- Two fans blow warm air out through a collar in a chiller's housing. This part must stop the air from turning back into the housing through the gap round the fans.
- Datum: the point midway between the fans, on their outlet face.
- Fans: 120 mm square frames, centres 61 mm above and below the datum, bores 116 mm. Each has four M4 pan heads (ISO 7045), up to 8 mm across, on a 105 mm square, standing on the outlet face.
- Collar: 125.6 x 246.6 mm inside at the outlet face, centred on the datum, widening outward by 1 degree a side.
- The ribs of a grille lie 5.5 mm in front of the outlet face.
- It goes in from outside, after the housing is closed.
- Air: about 200 m3/h at up to about 35 C.
- 3,000 a year.

The fans leave a gap of 2 to 3 mm to the collar all round, and warm air would return through it. A flat piece of closed-cell foam bridges the gap. It is die cut with an adhesive face, which sticks to the fans' frames.

The outline is 129.2 x 250.2 mm, so the collar squeezes each edge by about 1.8 mm. The band between a fan's bore and the outer edge is 6.1 to 6.6 mm wide at its narrowest. The squeeze is therefore over a quarter, enough to keep it pressed on the collar's drafted walls.

Two 116 mm holes match the fans' bores, so the foam doesn't stand in the air stream. They leave a 6 mm web between the fans. Eight 9 mm holes clear the screw heads and let the foam lie flat on the frames. Holes of 7.6 mm would be up to 0.4 mm smaller than the heads, and the foam would catch on them. 9 mm leaves at least 0.5 mm round each head.

At 4 mm thick it stays 1.5 mm clear of the grille's ribs.

The model, in build123d:

```python
"""Fan gasket. It seals the fans in their air collar, so that no exhaust comes back into the housing."""

from build123d import *

SIDES = (-1, 1)
CORE = Vector(-20, 148, 161)
FAN_HOLES = 105
FAN_BORE = 116
FAN_ZS = [CORE.Z + s * 61 for s in SIDES]
AIR_W = 125
AIR_H = 246
FILTER_T = 4

with BuildPart() as p:
    with BuildSketch():
        RectangleRounded(AIR_W + 4.2, AIR_H + 4.2, 4.1)  # the collar squeezes its rim by over a quarter
        with Locations([(0, z - CORE.Z) for z in FAN_ZS]):
            Circle(FAN_BORE / 2, mode=Mode.SUBTRACT)
            with GridLocations(FAN_HOLES, FAN_HOLES, 2, 2):
                Circle(4.5, mode=Mode.SUBTRACT)  # clears M4 pan heads, up to 8 across
    extrude(amount=FILTER_T)

result = p.part
```
